Sixty a year are needed of a lifting point for the roof rail of a 750 kg site robot. The rail is a level square steel tube, 40 x 40 mm with 3 mm walls, and has one point 370 mm either side of its middle. A swivel hoist ring with an M12 screw, rated for 1 t, is fitted from above for each crane lift and taken out afterwards; a plastic screw with a sealing lip then closes the thread. The roof, a 3 mm aluminium sheet with a 13.5 mm hole over each point, lies between the rail and the ring. The point has to bear the ring's full rating, and rain must not get into the tube through it.

A thread in a 3 mm tube wall would have fewer than two turns, too few for 1 t, so the load has to reach both walls. A solid bar through the tube does it: 20 mm in diameter and 40 mm long, flush above and below, welded all round to each wall. The upper weld is ground flush, so that the roof lies flat on the rail. S235 matches the rail for welding. Bright round bar already has the right diameter, so it is only sawn to length, drilled and tapped.

The M12 thread is 26 mm deep, more than twice its diameter, which suits a screw that goes in and out in mild steel. Round it 4 mm of wall is left. At 9.8 kN the tension there is 9,800 / 201 mm² = 49 MPa.

The hole is blind. Its drill point stops nearly 6 mm above the lower end, so water that enters the thread can't reach the inside of the rail.

CAD program (CadQuery, mm):

```python
"""Lifting socket. Welded through both walls of its rail; its thread is blind, so that no rain gets in."""

import math
import cadquery as cq

PITCH = {3: 0.5, 4: 0.7, 5: 0.8, 6: 1.0, 8: 1.25, 10: 1.5, 12: 1.75, 16: 2.0}
TAP_DRILL = {3: 2.5, 4: 3.3, 5: 4.2, 6: 5, 8: 6.8, 10: 8.5, 12: 10.2, 16: 14}
DRILL_POINT = 118
TUBE = 40
LIFT_THREAD = (12, 26)
LIFT_SOCKET = 20

size, thread = LIFT_THREAD
mouth, r = size / 2, TAP_DRILL[size] / 2
depth = thread + 3 * PITCH[size]
tip = depth + r / math.tan(math.radians(DRILL_POINT / 2))

hole = (
    cq.Workplane("XZ")
    .polyline([(0, 0), (mouth, 0), (mouth, -thread), (r, -thread), (r, -depth), (0, -tip)])
    .close()
    .revolve(360, (0, 0, 0), (0, 1, 0))
)

result = cq.Workplane("XY").circle(LIFT_SOCKET / 2).extrude(-TUBE).cut(hole)
```
